- Two jobs on a folding compass: a hold for the thumb while sighting, and the latch that keeps the cover shut.
- Datum: its pin's axis, loop latched; x toward the cover's hinge, y across, z up.
- Pin: 2.5 mm. The loop may start at y = ±12.2, outside spring washers.
- Cover's nose: sides at y = ±10.8, top at z = 19, with a pad up to z = 19.7.
- Across the nose stands a rib, 13.8 mm wide, from x = −1 to 1.5 and 2.6 mm high. The loop comes from behind and must snap past it.
- The pouch leaves 25 mm above the pin.
- Thumb: 22 mm wide; it pulls with 10 N.
- Opened by one thumb; non-magnetic. 100,000 a year.

One length of 2 mm brass wire, C260, can be eye, spring and ring at once, and a wire former makes it without waste. It is blackened.

Each end is curled 275° into an eye with a 2.6 mm bore. The legs rise 21 mm beside the nose, which leaves 0.2 to 0.3 mm between wire and pad and keeps the top at 22 mm. There the wire turns over the cover and narrows to a waist 13.0 mm wide inside. The rib spreads it by 0.4 mm a side before it snaps shut. I keep the spread that small because a 21 mm leg bending alone would see about 300 MPa.

Beyond the waist the wire opens to a ring 24 mm inside for the thumb. At worst, 10 N pulls square to the loop while a stop holds it. That puts 5 N on each leg at a lever of 36 mm: 180 / 0.785 = 230 MPa, which hard-drawn wire bears. No bend is tighter than 2.3 mm on the wire's centre line.

The part in CadQuery (millimetres):

```python
"""Thumb loop, about its pin's axis.

It is drawn with its legs upright. Latched, it leans 2 degrees further toward the cover's hinge, which brings the waist past the rib.
"""

import math
import cadquery as cq

BLOCK_Y = 11.6
PIN_HOLE = 2.6
WAVE_H = 0.6
LOOP_D, LOOP_Z, LOOP_R, LOOP_BEND, EYE = 2, 21, 13, 2.3, 275
WAIST_ANGLE, WAIST_RUN, WAIST_R = 75, 3.6, 3
LOOP_Y = BLOCK_Y + WAVE_H + LOOP_D / 2
EYE_R = (PIN_HOLE + LOOP_D) / 2


def polar(radius, angle):
    """Vector in the XY plane, angle in degrees from +x."""
    a = math.radians(angle)
    return cq.Vector(radius * math.cos(a), radius * math.sin(a), 0)


def eye_point(angle):
    """Point on the eye, angle in degrees back from the foot of the leg."""
    a = math.radians(angle)
    return cq.Vector(-EYE_R * math.cos(a), LOOP_Y, -EYE_R * math.sin(a))


def loop_path():
    """Eye, leg, a waist that comes to lie over the shut cover's nose, and the thumb ring."""
    inward, up = polar(1, -WAIST_ANGLE), cq.Vector(0, 0, 1)
    foot, corner = eye_point(0), cq.Vector(-EYE_R, LOOP_Y, LOOP_Z)
    step = corner + inward * WAIST_RUN
    centre = step + polar(WAIST_R, 90 - WAIST_ANGLE)
    turn = math.degrees(math.acos(centre.y / (WAIST_R + LOOP_R)))
    start_angle, end_angle = -90 - WAIST_ANGLE, turn - 90
    end = centre + polar(WAIST_R, end_angle)
    ring_centre = centre + polar(WAIST_R + LOOP_R, end_angle)

    bend_start = corner - up * LOOP_BEND
    bend_mid = corner + (inward - up) * (LOOP_BEND * (1 - math.sqrt(0.5)))
    bend_end = corner + inward * LOOP_BEND

    # two points make a line, three an arc
    side = [
        (eye_point(EYE), eye_point(EYE / 2), foot),
        (foot, bend_start),
        (bend_start, bend_mid, bend_end),
        (bend_end, step),
        (step, centre + polar(WAIST_R, (start_angle + end_angle) / 2), end),
    ]
    other_side = [
        tuple(cq.Vector(p.x, -p.y, p.z) for p in reversed(span))
        for span in reversed(side)
    ]
    ring = (end, ring_centre + cq.Vector(LOOP_R, 0, 0), other_side[0][0])

    return cq.Wire.assembleEdges(
        [
            cq.Edge.makeThreePointArc(*span) if len(span) == 3 else cq.Edge.makeLine(*span)
            for span in side + [ring] + other_side
        ]
    )


path = loop_path()
eye_tip = eye_point(EYE)
eye_tangent = cq.Vector(-math.sin(math.radians(EYE)), 0, math.cos(math.radians(EYE)))

result = (
    cq.Workplane(cq.Plane(origin=eye_tip, xDir=(0, 1, 0), normal=eye_tangent))
    .circle(LOOP_D / 2)
    .sweep(path)
)
```
